For the left leg of a small standing figure we need the shell that faces the other leg; 100,000 a year.

Coordinates start on the leg's seam at floor level: x outward, y backward, z up. Your shell lies on the negative side. Above z 16 the seam leans inward by 9°.

The outer shell is done. It has two sleeves for 2 mm tapping screws 10 mm long, with heads seated at x 2 (y -2.6, z 18.6) and x 3.2 (y 3.5, z 9.6). It also has a socket, 7 mm deep, at y 2.6, z 18.6; it narrows from 2.15 mm at its mouth to 2 mm at its floor.

Between the shells lie the thigh's tongue, x -2.4 to 0, with 2.1 mm holes on the first screw and on the socket, and the foot's tab, x -1.2 to 1.2, on the second screw. Both must be gripped tight, and the thigh must sit without play, since all the weight above stands on it.

The sole's top edge is at x -9.2, z 2.5, and a rib on the sole, out to x -6.1 and up to z 4, centres your shell. The foot's toe cap takes the front of the leg below an arc from y 0, z 2.4 through y -7, z 7.5 to y -14, z 9.3. The thigh's body reaches down into the leg to z 23.8; at z 29.8 it spans x -8 to 1.6 and y -7.5 to 7.5. The leg may be pulled sideways with 90 N for 10 s.

Tight grip comes first. If the shells met at the seam, they could close before they clamped anything, so I stop this one 0.15 mm short. The screws then pull on tongue and tab alone.

It is moulded in ABS. Two bosses end at x -2.4 and x -1.2, against tongue and tab, with pilot holes of about 1.6 mm. Each 10 mm screw gets 5.6 mm of grip there, its point included.

To take the play out of the thigh, a dowel stands at the tongue's second hole. It is 2.16 mm across in a 2.1 mm hole, so the tongue is pressed on. Its 2 mm nose runs on to x 2 and locates the outer shell.

The pilot holes run through to the outside, where round seats of 5.9 and 4.5 mm take glued caps. The wall is 2.8 mm low down and 1.5 mm at the top.

CAD program (CadQuery, mm):

```python
"""Left leg inner."""

import math
import cadquery as cq

WALL = 1.5
RIB = 1.2
DRAFT = 1
CORE_DRAFT = 0.6
PLAY = 0.1
LINE_W, LINE_DEEP = 0.6, 0.3  # panel lines
PILOT = 1.6
BOSS = 4.4
LEG = ((2.5, -9.1, 9.1, -13.6, 15.4, 1.5), (6, -9.8, 9.8, -13.5, 16.6, 3), (11, -10.5, 10.5, -13.3, 17.3, 4.5),
       (16, -10.7, 10.2, -13.1, 16.5, 4), (21, -10.5, 8.9, -12.6, 14.5, 3), (26, -9.9, 6.8, -11.3, 12, 1.5),
       (30, -9.1, 4.6, -9.7, 9.9, 0.5), (35, -7.8, 1.8, -6.6, 7, 0))
LEG_FULL = (2.4, 2.7)
LEG_WALLS = (2.8, 2.8, 2.8, 2.8, 2.4, 1.7, WALL, WALL)  # at each row
SEAM_KNEE, SEAM_LEAN = 16, 9  # above the knee the seam leans inward with the leg
SEAM_GAP = 0.15  # the shells stay apart, so that their screws clamp tongue and tab
LEG_RIM = ((-13, 23.8), (-10, 24.4), (-8.4, 25.5), (-6.4, 28), (-3.4, 30.3), (0, 31.4), (3, 32.4), (12, 37))
LEG_RIM_RISE = 10  # the rim climbs toward the back
LEG_LINE = ((-14, 20.6), (-10.5, 19.8), (-7.5, 18.6), (-4, 18.3))
TOE_LINE = ((0, 2.4), (-7, 7.5), (-14, 9.3))
LEG_SCREWS = ((-2.6, 18.6), (3.5, 9.6))
CAP_D = 4.4
BIG_CAP_D = 5.8
CAP_SEATS = (8.5, 8.5)  # from the seam
TAB_T = 2.4
TONGUE_HOLE = 2.1
DOWEL_TIGHT = 0.06  # the tongue is pressed onto the inner shell's dowel


def oval(z, x0, x1, y0, y1, mid, full_above, full_below):
    """A wire at height z that is widest at y = mid. Fullness 2 is an ellipse, 6 nearly a rectangle."""
    points = []
    for k in range(32):
        u, v = math.cos(k * math.pi / 16), math.sin(k * math.pi / 16)
        full, high = (full_above, y1 - mid) if k < 16 else (full_below, mid - y0)
        r = (abs(u) ** full + abs(v) ** full) ** (-1 / full)
        points.append(cq.Vector((x0 + x1 + (x1 - x0) * r * u) / 2, mid + high * r * v, z))
    points *= 2
    lean = [((points[k + 1] - points[k - 1]) * 8 - points[k + 2] + points[k - 2]) * (1 / 12) for k in range(40)]
    return cq.Wire.assembleEdges([
        cq.Edge.makeSpline(points[k:k + 9], tangents=[lean[k], lean[k + 8]], parameters=[float(i) for i in range(9)], scale=False)
        for k in (4, 12, 20, 28)
    ])


def taper(length, draft=DRAFT):
    return abs(length) * math.tan(math.radians(draft))


def pin(at, d, root, tip):
    """A boss, peg or cored hole along x: d holds at its tip, and the draft widens it toward its root."""
    plane = cq.Plane(origin=(root, *at), xDir=(0, 0.8, 0.6), normal=(tip - root, 0, 0))
    return cq.Solid.makeCone(d / 2 + taper(tip - root, CORE_DRAFT), d / 2, abs(tip - root)).moved(plane.location)


def panel_line(points):
    """A panel line through the points (y, z), cut from the seam inward."""
    path = cq.Edge.makeSpline([cq.Vector(*p) for p in points])
    left, right = [
        [path.positionAt(k / 8) + path.tangentAt(k / 8).cross(cq.Vector(0, 0, way * LINE_W / 2)) for k in range(9)]
        for way in (1, -1)
    ]
    return (
        cq.Workplane("YZ")
        .spline(left)
        .lineTo(right[-1].x, right[-1].y)
        .spline(right[-2::-1], includeCurrent=True)
        .close()
        .extrude(-12)
    )


def leg_section(row, inset, z):
    height, inner, outer, front, back, mid = row
    return oval(z, inner + inset, outer - inset, front + inset, back - inset, mid, *LEG_FULL)


def leg_body(under=0):
    """The leg, or what lies so far under its surface: one depth, or one for each row."""
    depths = under if isinstance(under, tuple) else [under] * len(LEG)
    past = {LEG[0]: -0.1, LEG[-1]: 0.1} if under else {}
    sections = [leg_section(row, depth, row[0] + past.get(row, 0)) for row, depth in zip(LEG, depths)]
    return cq.Workplane(obj=cq.Solid.makeLoft(sections))


def above_rim():
    rise = taper(20, LEG_RIM_RISE)
    rim = (
        cq.Workplane("XZ", origin=(0, -20, 0))
        .spline([(x, z - rise) for x, z in LEG_RIM])
        .lineTo(12, 42)
        .lineTo(-13, 40)
        .close()
        .val()
    )
    return cq.Solid.extrudeLinear(cq.Face.makeFromWires(rim), cq.Vector(0, 40, 2 * rise))


def toe_space(grow=0):
    """What the toe cap takes from the leg shells; it falls to both sides for draft."""
    start, middle, end = TOE_LINE
    sides = [
        cq.Workplane("YZ", origin=(x, 0, grow - taper(x)))
        .moveTo(*start)
        .threePointArc(middle, end)
        .lineTo(-15, 1)
        .lineTo(1.5, 1)
        .close()
        .val()
        for x in (-12, 0, 12)
    ]
    return cq.Solid.makeLoft(sides, True)


def inner_side():
    """All that lies inside the leg's seam."""
    return (
        cq.Workplane("XZ")
        .polyline([(0, -30), (-40, -30), (-40, 60), (-taper(60 - SEAM_KNEE, SEAM_LEAN), 60), (0, SEAM_KNEE)])
        .close()
        .extrude(40, both=True)
    )


def leg_shell():
    """The inner shell of the left leg."""
    faces = (-TAB_T, -TAB_T / 2)  # they clamp the thigh's tongue and the foot's tab
    caps = (BIG_CAP_D, CAP_D)
    dowel = (-LEG_SCREWS[0][0], LEG_SCREWS[0][1])

    room = leg_body(LEG_WALLS)
    for at, face, cap, seat in zip(LEG_SCREWS, faces, caps, CAP_SEATS):
        room = room.cut(pin(at, BOSS, -12, face)).cut(pin(at, cap + 2 * RIB, -12, RIB - seat))
    room = room.cut(pin(dowel, 3.2, -12, faces[0]))

    shell = (
        leg_body()
        .cut(panel_line(LEG_LINE).cut(leg_body(LINE_DEEP)))
        .cut(room)
        .intersect(inner_side().translate((-SEAM_GAP, 0, 0)))
        .cut(above_rim())
        .cut(toe_space(PLAY))
    )
    for at, face, cap, seat in zip(LEG_SCREWS, faces, caps, CAP_SEATS):
        shell = shell.cut(pin(at, cap + PLAY, -12, -seat)).cut(pin(at, PILOT - 0.05, face, -seat - 0.1))

    # the dowel clocks the thigh and locates the shells
    r, nose = (TONGUE_HOLE + DOWEL_TIGHT) / 2, (TONGUE_HOLE - PLAY) / 2
    peg = (
        cq.Workplane("XY", origin=(0, *dowel))
        .polyline([(faces[0], 0), (faces[0], r), (-0.5, r), (0, nose), (1.6, nose), (2, nose - 0.3), (2, 0)])
        .close()
        .revolve(360, (0, 0, 0), (1, 0, 0))
    )
    return shell.union(peg)


result = leg_shell()
```
